This axle drives one side of a tracked robot, while a separate 25 mm shaft turns inside it. All stations are in mm from the robot's middle plane, going outward:

- gear, 40 mm bore: 144 to 171
- bearings 40 × 68 × 15: from 173.5 and from 216
- seal lip on 48 mm diameter: 233 to 241
- main sprocket hub, 40 mm bore: 246 to 280
- flipper sprocket hub, 40 mm bore: 283 to 317
- end face: 323

The gear goes on from inside, the sprockets from outside. The inner shaft needs a 28 × 15 mm plain bush near the outer end, and outside it a seal of 32 × 7 mm. A 38 × 1.5 mm thrust washer on the inner shaft bears on the axle's inner end face, which must lie at station 138.

Torque is 34 N·m, 68 at peak, at 60 rpm. A flipper can put 820 N across the axle at 332. Mud and water outside. 60 a year.

The shaft inside and the bearings outside leave a tube of 40 mm over 28, so the question is what can be cut into it. At the outer bearing 820 N × 108.5 mm gives 89 N·m, only about 19 MPa.

Keys are the tight spot. One 12 × 8 key, 5 mm deep, would leave a 1 mm wall. I give each sprocket two opposed 8 × 7 keys, 4 mm deep, which leave 2 mm. The gear has one. Circlips in 37.5 mm grooves hold gear, inner bearing and sprockets.

A 48 mm collar from 231 to 246 stops the outer bearing, carries the seal lip and sets the main sprocket. The bore narrows to 27 mm between 231 and 301, so the bush meets a shoulder there. The 32 mm seal seat takes the last 7 mm.

420 stainless resists mud and can be hardened for the lip to run on. The axle is turned, milled for the keys, hardened and ground.

The part in CadQuery (millimetres):

```python
"""Hollow axle."""

from math import hypot
import cadquery as cq

FLIPPER_X = 332
HULL_X = 182
SIDE_T = 2.5
PAD_T = 6
WALL_X = HULL_X - SIDE_T
AXLE_D, AXLE_BORE, AXLE_WAIST, COLLAR_D = 40, 28, 27, 48
AXLE_IN = 138
AXLE_OUT = 323
GEAR_IN = 144
MAIN_BEARING = (40, 68, 15)  # 6008
HOUSING_IN = WALL_X - PAD_T
OUTER_BEARING = 216
COLLAR_IN, COLLAR_OUT = OUTER_BEARING + MAIN_BEARING[2], 246
MAIN_HUB_END = 280
CIRCLIPS = {40: (37.5, 1.85, 1.75, 4.4, 6), 25: (23.9, 1.3, 1.2, 3, 4.4)}  # DIN 471: groove, its width, thickness, back, lug
CLIP_GROOVE, CLIP_GROOVE_W = CIRCLIPS[AXLE_D][:2]
END_PLAY = 0.3
GEAR_CLIP, BEARING_CLIP = (x - END_PLAY - CLIP_GROOVE_W for x in (GEAR_IN, HOUSING_IN))
KEY_W = 8
KEY_H = 7
KEY_SUNK = 4
KEYSEAT_W = KEY_W - 0.03  # P9: a key is tapped in, and stays while its hub slides on
GEAR_KEY, SPROCKET_KEYS, SPROCKET_KEY_L = (157, 22), {"main": 263, "flipper": 299}, 28  # middles and lengths
BUSH_D = 28
BUSH_L = 15
SHAFT_SEAL = (25, 32, 7)
FLIPPER_SPROCKET_W = 30
FLIPPER_FACES = (FLIPPER_X - FLIPPER_SPROCKET_W / 2, FLIPPER_X + FLIPPER_SPROCKET_W / 2)
SPROCKET_CLIPS = {"main": MAIN_HUB_END + END_PLAY, "flipper": FLIPPER_FACES[0] + END_PLAY}


def chamfered(line):
    """(d, z) points of a turned line; a third number breaks that corner."""
    points = []
    for k, (d, z, *edge) in enumerate(line):
        if not edge:
            points.append((d, z))
            continue
        for other in (line[k - 1], line[k + 1]):
            run = hypot((other[0] - d) / 2, other[1] - z)
            points.append((d + (other[0] - d) * edge[0] / run, z + (other[1] - z) * edge[0] / run))
    return points


def stepped(steps, bore=False, edge=0.5):
    """The turned line of (d, from, to) steps, with a lead-in on every edge that stands out."""
    way = 1 if bore else -1
    line = [(steps[0][0] + way * 4 * edge, steps[0][1])]
    for k, (d, start, end) in enumerate(steps):
        for z, other in ((start, k - 1), (end, k + 1)):
            rise = (steps[other][0] - d) * way if 0 <= other < len(steps) else 4 * edge
            line.append((d, z, edge) if rise > 2 * edge else (d, z))
    line.append((steps[-1][0] + way * 4 * edge, steps[-1][2]))
    return chamfered(line)[1:-1]


def section(outside, inside):
    """Half section of a turned piece about z."""
    points = stepped(outside) + stepped(inside, bore=True)[::-1]
    return cq.Workplane("XZ").polyline([(d / 2, z) for d, z in points]).close()


def keyseat(d, middle, length):
    """The room of a round-ended key in a shaft along z, on its +x side."""
    return (
        cq.Workplane("YZ")
        .workplane(offset=d / 2 - KEY_SUNK)
        .center(0, middle)
        .slot2D(length, KEYSEAT_W, 90)
        .extrude(KEY_H)
    )


def groove(d, z0, z1):
    """What a grooving tool takes out, down to d."""
    return cq.Workplane("XY", origin=(0, 0, z0)).circle(d / 2 + 30).circle(d / 2).extrude(z1 - z0)


SEAL_SEAT = AXLE_OUT - SHAFT_SEAL[2]
JOURNAL = AXLE_D + 0.01  # k5 for bearing 6008
BUSH_AT = SEAL_SEAT - BUSH_L


def axle_sizes(start, bore, clips, keys):
    """Body, circlip grooves, and the keyseats of its two sides."""
    body = ([(JOURNAL, start, COLLAR_IN), (COLLAR_D, COLLAR_IN, COLLAR_OUT), (AXLE_D, COLLAR_OUT, AXLE_OUT)],
            [(bore, start, COLLAR_IN), (AXLE_WAIST, COLLAR_IN, BUSH_AT), (BUSH_D, BUSH_AT, SEAL_SEAT), (SHAFT_SEAL[1], SEAL_SEAT, AXLE_OUT)])
    paired = [(middle, SPROCKET_KEY_L) for middle in SPROCKET_KEYS.values()]
    return body, [(CLIP_GROOVE, z, z + CLIP_GROOVE_W) for z in (*clips, *SPROCKET_CLIPS.values())], (keys + paired, paired)


HOLLOW_AXLE = axle_sizes(AXLE_IN, AXLE_BORE, [GEAR_CLIP, BEARING_CLIP], [GEAR_KEY])


def hollow_axle(body, grooves, keyseats):
    axle = section(*body).revolve(360, (0, 0, 0), (0, 1, 0))
    for cut in grooves:
        axle = axle.cut(groove(*cut))
    for angle, seats in zip((0, 180), keyseats):
        for middle, length in seats:
            axle = axle.cut(keyseat(AXLE_D, middle, length).rotate((0, 0, 0), (0, 0, 1), angle))
    return axle


result = hollow_axle(*HOLLOW_AXLE)
```
